- A control cabinet's door closes on a foam strip that keeps dust out. This part, on the inside of the door, presses into the foam along the top and the bottom.
- With the door shut, the door's inner face is 25 mm from the face that carries the foam.
- The foam is 10 mm wide and 7 mm thick. It seals when squeezed by 1.5 to 3 mm.
- Two upright strips on the door's sides do the same job there. Their inner faces are 683 mm apart, and the seal must not break at the corners.
- The door is 2 mm sheet, painted after welding.
- 40 a year.

The height follows from the gap: 25 mm less 7 mm of foam, plus 2 mm of squeeze, gives 20 mm. That lies inside the foam's range, with 0.5 mm to spare if the door sits further out and 1 mm if it sits closer.

The strip is 3 mm thick. Its narrow edge sinks into the 10 mm foam and leaves 3.5 mm on each side for a door that hangs slightly off.

At 683 mm it just fills the space between the upright strips, so the pressing edge runs round the corners without a break. Standing on edge, it also stiffens the thin door.

Flat bar of 20 x 3 mm in S235 has this section as bought. Two saw cuts finish it, and it is welded to the door before painting.

CAD program (FreeCAD, mm):

```python
"""Level door rib, drawn on end: its length runs along z. It stands on the door's inner face at y = 0 and points to the foam along +y."""

import FreeCAD as App
import Part
from FreeCAD import Vector

CABINET = (720, 300, 1445)
SEAL_LINE = (CABINET[0] - 34, CABINET[2] - 40)
SEAL_RIB = (3, 20)

length = SEAL_LINE[0] - SEAL_RIB[0]

result = Part.makeBox(SEAL_RIB[0], SEAL_RIB[1], length, Vector(-SEAL_RIB[0] / 2, 0, -length / 2))
Part.show(result)
```
